A pneumatic valve for the gripper rides on a welding robot's elbow, but the flat seat there ends before there is room for it. This piece carries the valve out in front.

Positions count forward from the rear screw, on the line through both screws.
- Seat: flat, two M6 threads at 0 and 24 mm. The seat ends at 53 mm.
- Valve: body 52 × 30 mm, centred at 94 mm, with a coil 24 mm wide on its front that reaches to 166 mm; 0.15 kg together. Two M4 screws hold it from above, 20 mm before and behind its centre and 6 mm to one side.
- An air fitting 14 mm across stands at −24 mm.
- Nothing may hang below the seat's level, where other parts lie.
- Load: 100 N up or down at the valve, from a careless hand.
- Spatter and oil mist. 1,500 a year.

Nothing may hang below the seat, so a rib underneath or an edge folded down is out, and the sum below shows that none folded up is needed. The valve wants a flat bed anyway. A flat plate does it, laser-cut from S355 and painted.

An upward push is the worst case, since the seat can't help. At the front screw the lever is 70 mm, so 100 N gives 7 N m. The plate is 44 mm wide and 5 mm thick there, less a 6.6 mm hole: 7,000 / (37.4 × 5² / 6) = 45 MPa. If the hand pushes at the coil's far end, the lever is 142 mm and the stress 91 MPa, about a quarter of the 355 MPa at which S355 yields. The thickness comes more from the valve's screws. Their M4 threads are cut in the plate itself, and 5 mm gives seven turns without nuts underneath.

The rear edge stops 10 mm behind the first screw, 7 mm short of the air fitting. The plate is 178 mm long and runs on under the coil, 2 mm past its end, so that it shields the coil from below.

CAD program (CadQuery, mm):

```python
"""Valve plate. x runs forward and z up. The rear screw, from which the brief counts, is at x = 104, y = 5, and the seat is at z = 178."""

import cadquery as cq

CLEARANCE = {2.5: 2.7, 3: 3.4, 4: 4.5, 5: 5.5, 6: 6.6, 8: 9, 10: 11}
ELBOW_TOP = 178
VALVE_PLATE_T = 5

VALVE_SCREWS = [(104, 5), (128, 5)]
VALVE_AT = (198, 5)
VALVE_FIXINGS = [(VALVE_AT[0] + x, VALVE_AT[1] + 6) for x in (-20, 20)]

plate = (
    cq.Workplane("XY", origin=(0, 0, ELBOW_TOP))
    .moveTo((94 + 272) / 2, (-17 + 27) / 2)
    .rect(272 - 94, 27 + 17)
    .extrude(VALVE_PLATE_T)
    .edges("|Z")
    .fillet(4)
)
plate = (
    plate.faces(">Z")
    .workplane(origin=(0, 0, 0))
    .pushPoints(VALVE_SCREWS)
    .hole(CLEARANCE[6])
)
# M4, tapped right through
plate = (
    plate.faces(">Z")
    .workplane(origin=(0, 0, 0))
    .pushPoints(VALVE_FIXINGS)
    .hole(4)
)

result = plate
```
